Three live contacts and the earth contact in a 32 A, 400 V plug must be held from behind and kept apart. This insulating part does that inside the front housing. Measure backwards from the housing's floor.
- Housing bore: 62.4 mm, with four windows 13 mm wide from 7.2 to 10.8 mm, at 0, 90, 180 and 270°.
- Housing bosses on a 25 mm circle at the same angles, reaching back 13.5 mm: 12.3 mm across at 0° (earth), 10.3 mm at the others.
- Contact barrels: 10 mm across, from 13.5 to 33.5 mm, each with a flat 1 mm deep and 2 mm long on the outer side of its rear end.
- Terminal screws: M4, heads 8 mm, pointing outward at 19 and 27.5 mm; a driver must reach them from the side. They are already in the contacts when these are put in, backed out so that the heads reach 13.3 mm from the contact's axis.
- Wires of 2.5 to 6 mm² enter from behind.
- Each contact pushes back with up to 40 N.
- Self-extinguishing, -25 to +40 °C, 100,000 a year, assembled without tools.

Insulation, a flame rating and snap fitting together point to flame-retardant PA6, injection moulded. All channels open toward the housing's floor, so the mould simply opens and shuts.

A 2.5 mm disc carries four U-shaped towers with 1.5 mm walls, which put plastic between neighbouring barrels. Each tower is open on its outer side for the screws and the driver. At the disc's face the earth channel is 13.2 mm wide and the others 11.2 mm, so the thick earth boss fits only its own.

At the bottom of each tower a seat with a flat stops the barrel from turning when its screws are tightened, and a funnel leads the strands in.

Four catches, 12 mm wide and 1.3 mm thick, hook 0.7 mm into the windows. At 40 N each, the hook sees 4.8 MPa. Going in, a catch bends by 0.7 mm at the hook's crest, 7.4 mm from the disc. It is curved like the disc's rim, so its inner edges lie 1.06 mm from the neutral axis and are strained by 3 × 1.06 × 0.7 / 7.4², about 4%. That is much for flame-retardant PA6 fresh from the mould, and is to be tried dry and cold.

CAD program (CadQuery, mm):

```python
"""Contact carrier. A disc with four terminal towers and a catch outside each"""

from math import radians, sqrt, tan
import cadquery as cq

EDGE, BLEND = 0.3, 0.6
WALL = 3
DRAFT = 0.6
PLAY = 0.15
SLOPE = tan(radians(DRAFT))
PIN_CIRCLE_R = 12.5
PHASE_D = 6
EARTH_D = 8
POLES = {0: EARTH_D, 90: PHASE_D, 180: PHASE_D, 270: PHASE_D}
COLLAR_R = 39
FLOOR_BACK = 0
BOSS_END = -13.5
BOSS_WALL = 2
SPIGOT_BORE_R = 31.2
CATCH_Z, CATCH_W, CATCH_T, CATCH_H, CATCH_BITE = -10.5, 12, 1.2, 3, 0.7
DISC_T, TOWER_WALL, GUIDE_REACH, SLOT_REACH = 2.5, 1.6, 10.5, 13.8
BARREL_R = 5
BARREL_L = 20
WIRE_D = 4.4
FLAT_L, FLAT_DEPTH = 2, 1
BARREL_END = BOSS_END - BARREL_L
TOWER_END = BARREL_END - TOWER_WALL


def turned(points):
    """A profile of (r, z), or (r, z, corner radius), revolved about the Z axis."""
    corners = [point[:2] for point in points]
    profile = cq.Sketch().polygon(corners + corners[:1])
    for r, z, radius in (point for point in points if len(point) == 3):
        profile = profile.vertices(cq.selectors.NearestToPointSelector((r, z, 0))).fillet(radius).reset()
    return cq.Workplane("XZ").placeSketch(profile).revolve(360, (0, 0, 0), (0, 1, 0))


def cross(width):
    """Two upright slabs that cross on the axis."""
    slab = cq.Workplane("XY").box(2 * COLLAR_R, width, 2 * COLLAR_R)
    return slab.union(slab.rotate((0, 0, 0), (0, 0, 1), 90))


def tower(angle, r, reach, z):
    """A drafted U round one pole, square on its outer side, from z up to the floor."""
    body = cq.Workplane("XY", origin=(PIN_CIRCLE_R, 0, z))
    for height, grow in ((0, 0), (FLOOR_BACK - z, (FLOOR_BACK - z) * SLOPE)):
        body = (
            body.workplane(offset=height)
            .moveTo(0, -r - grow)
            .lineTo(reach + grow, -r - grow)
            .lineTo(reach + grow, r + grow)
            .lineTo(0, r + grow)
            .threePointArc((-r - grow, 0), (0, -r - grow))
            .close()
        )
    return body.loft(ruled=True).rotate((0, 0, 0), (0, 0, 1), angle)


def screw_slot(angle, d):
    """The channel in a tower for a barrel and its screws."""
    return tower(angle, d / 2 + BOSS_WALL + 0.25, SLOT_REACH, BARREL_END + FLAT_L - EDGE)


r, back, seat = SPIGOT_BORE_R - PLAY, FLOOR_BACK - DISC_T, BARREL_R + PLAY
barb = SPIGOT_BORE_R - CATCH_Z * SLOPE + CATCH_BITE
carrier = (
    turned([(r - WALL, back + 1), (r - WALL, back), (r - CATCH_T - 0.1, back, BLEND), (r - CATCH_T, CATCH_Z),
            (barb, CATCH_Z), (barb, CATCH_Z + 0.6), (r + 0.1, CATCH_Z + CATCH_H), (r, back)])
    .intersect(cross(CATCH_W))
    .union(turned([(0, back), (r, back), (r - EDGE, FLOOR_BACK, BLEND), (0, FLOOR_BACK)]))
)

# Seat with a flat for the barrel's end, and a funnel for the wire
flat_x = seat - FLAT_DEPTH
flat_y = sqrt(seat**2 - flat_x**2)
barrel_seat = (
    cq.Workplane("XY", origin=(PIN_CIRCLE_R, 0, BARREL_END))
    .moveTo(flat_x, -flat_y)
    .threePointArc((-seat, 0), (flat_x, flat_y))
    .close()
    .extrude(FLAT_L)
)
wire_r = WIRE_D / 2 + 0.5
funnel = cq.Workplane(obj=cq.Solid.makeCone(
    wire_r, wire_r + TOWER_WALL * tan(radians(20)), TOWER_WALL,
    pnt=cq.Vector(PIN_CIRCLE_R, 0, BARREL_END), dir=cq.Vector(0, 0, -1),
))

for angle, d in POLES.items():
    carrier = (
        carrier.union(tower(angle, d / 2 + BOSS_WALL + PLAY + TOWER_WALL, GUIDE_REACH, TOWER_END))
        .cut(screw_slot(angle, d))
        .cut(barrel_seat.rotate((0, 0, 0), (0, 0, 1), angle))
        .cut(funnel.rotate((0, 0, 0), (0, 0, 1), angle))
    )

result = carrier
```
